The front half of a tilting camera housing on a small drone holds the lens and carries the housing's pivots. Origin: the middle of the tilt axis; x runs along the axis, the lens looks along -y.

- Camera module: 8.5 x 8.5 x 4.2 mm, its back at y = 0, with a lens 6.4 mm across and 3.2 mm long. A 10 x 0.5 mm cover glass goes in front.
- Rear half: meets this one at y = 0, with two 1.1 mm pins, 1.2 mm long, at (x, z) = (5.45, 3.4) and (-5.45, -3.6).
- Servo at the left: face at x = -8.8. Its 3.2 mm output, with flats 2.6 mm apart, reaches x = -5.8. Stall torque is 20 mN m.
- Bracket cheek at the right: x = 7.7 to 8.9, with a 2.6 mm hole on the axis and an arc slot 2.2 mm wide at radius 4.4, which ends the travel. At level, the stop lies straight below the axis.

Quantity: 5,000 a year.

If each half carried half a pivot, a glue error would put the pivots out of line. Both therefore belong wholly to this piece, which is moulded in ABS.

The left journal is 5 mm across, round a flat-sided socket for the servo; a slide forms the socket. The right pivot is 2.4 mm, with 0.1 mm of clearance all round and a shoulder that stops 0.3 mm short of the cheek.

A 1.8 mm lug runs in the arc slot. At stall it takes 20 / 4.4 = 4.5 N about 1.5 mm from its root, where only half its section joins the barrel: some 50 MPa in bending. ABS may yield, so the servo must not be driven into the stop.

The body is half a barrel of 7 mm radius, with a 12.6 mm snout that ends 8.5 mm from the axis. A square pocket holds the module, and a shallow recess seats the glass flush.

The model, in FreeCAD:

```python
"""Camera front. It carries both journals, so that they lie in line."""

import math

import FreeCAD as App
import Part
from FreeCAD import Vector

DRAFT = 0.6
BARREL_R, BARREL_W, SNOUT_D, SNOUT_L, GLASS_D, GLASS_T = 7, 13.2, 12.6, 8.5, 10, 0.5
MODULE_W = 8.5
MODULE_T = 4.2
LENS_D = 6.4
TRUNNION_D, TRUNNION_L, PIVOT_D, PIVOT_L, PIVOT_STEP = 5, 1.9, 2.4, 2.3, 0.8
HOUSING_PINS, HOUSING_PIN_D = [(5.45, 3.4), (-5.45, -3.6)], 1.1  # x, z
STOP_R = 4.4
STOP_D = 1.8
SPLINE_D, SPLINE_FLATS, SPLINE_L = 3.2, 2.6, 2.8


def slope(degrees):
    return math.tan(math.radians(degrees))


def pad(x0, x1, y0, y1, z0, z1, draft=DRAFT):
    """A block that has its sizes at z0 and leans in toward z1."""
    lean = abs(z1 - z0) * slope(draft)
    wires = []
    for z, less in ((z0, 0), (z1, lean)):
        a, b, c, d = x0 + less, x1 - less, y0 + less, y1 - less
        wires.append(Part.makePolygon([Vector(a, c, z), Vector(b, c, z), Vector(b, d, z), Vector(a, d, z), Vector(a, c, z)]))
    return Part.makeLoft(wires, True, True)


def peg(x, y, d, z0, z1, draft=DRAFT):
    """A round boss or core pin that has its diameter at z0 and tapers toward z1."""
    high = abs(z1 - z0)
    return Part.makeCone(d / 2, d / 2 - high * slope(draft), high, Vector(x, y, z0), Vector(0, 0, math.copysign(1, z1 - z0)))


def along_y(way, shape):
    """Stands what is drawn along z on the housing's joint face, toward the front (-1) or the back (1)."""
    return shape.rotated(Vector(0, 0, 0), Vector(1, 0, 0), -90 * way)


def along_x(x, d, length):
    return Part.makeCylinder(d / 2, abs(length), Vector(x, 0, 0), Vector(math.copysign(1, length), 0, 0))


def make_spline(x, length, play=0.0):
    r = (SPLINE_D + play) / 2
    y = (SPLINE_FLATS + play) / 2
    z = math.sqrt(r**2 - y**2)
    a, b, c, d = Vector(x, y, -z), Vector(x, y, z), Vector(x, -y, z), Vector(x, -y, -z)
    outline = Part.Wire([
        Part.LineSegment(a, b).toShape(),
        Part.Arc(b, Vector(x, 0, r), c).toShape(),
        Part.LineSegment(c, d).toShape(),
        Part.Arc(d, Vector(x, 0, -r), a).toShape(),
    ])
    return Part.Face(outline).extrude(Vector(length, 0, 0))


def half_barrel(way):
    side = BARREL_W / 2
    barrel = along_x(-side, 2 * BARREL_R, BARREL_W)
    return barrel.common(along_y(way, pad(-side, side, -10, 10, 0, BARREL_R + 1, 1)))


def spline_socket():
    return make_spline(-BARREL_W / 2 - TRUNNION_L, SPLINE_L - 0.1, -0.04)


def lens_room():
    return [
        along_y(-1, peg(0, 0, MODULE_W - 0.1, MODULE_T, SNOUT_L - GLASS_T - 1.1)),
        along_y(-1, peg(0, 0, LENS_D + 0.25, MODULE_T, SNOUT_L - GLASS_T)),
    ]


def pin_holes():
    return [along_y(-1, peg(x, z, HOUSING_PIN_D + 0.06, 0, 1.6)) for x, z in HOUSING_PINS]


def module_pocket(way, deep):
    half = MODULE_W / 2 + 0.12
    return along_y(way, pad(-half, half, -half, half, 0, deep))


side = BARREL_W / 2

snout = along_y(-1, peg(0, 0, SNOUT_D + 0.2, 0.5, SNOUT_L, 1))
snout = snout.makeFillet(0.5, [min(snout.Edges, key=lambda e: e.CenterOfMass.y)])

pivot = along_x(side, PIVOT_D, PIVOT_L)
pivot = pivot.makeChamfer(0.3, [max(pivot.Edges, key=lambda e: e.CenterOfMass.x)])
journals = along_x(-side + 0.5, TRUNNION_D, -TRUNNION_L - 0.5).multiFuse([
    along_x(side - 0.5, PIVOT_D + 1.4, PIVOT_STEP + 0.5),
    pivot,
    along_x(side - 0.5, STOP_D, PIVOT_L + 0.2).translated(Vector(0, 0, -STOP_R)),  # stop lug
])
journals = journals.cut(Part.makeBox(BARREL_W + 0.1, BARREL_R, 2 * BARREL_R, Vector(-(BARREL_W + 0.1) / 2, 0, -BARREL_R)))

front = half_barrel(-1).multiFuse([snout, journals]).removeSplitter()
front = front.cut([module_pocket(-1, MODULE_T), *lens_room(), *pin_holes(), spline_socket()])
front = front.cut(along_y(-1, peg(0, 0, GLASS_D + 0.12, SNOUT_L, SNOUT_L - GLASS_T)))

result = front.removeSplitter()
Part.show(result)
```
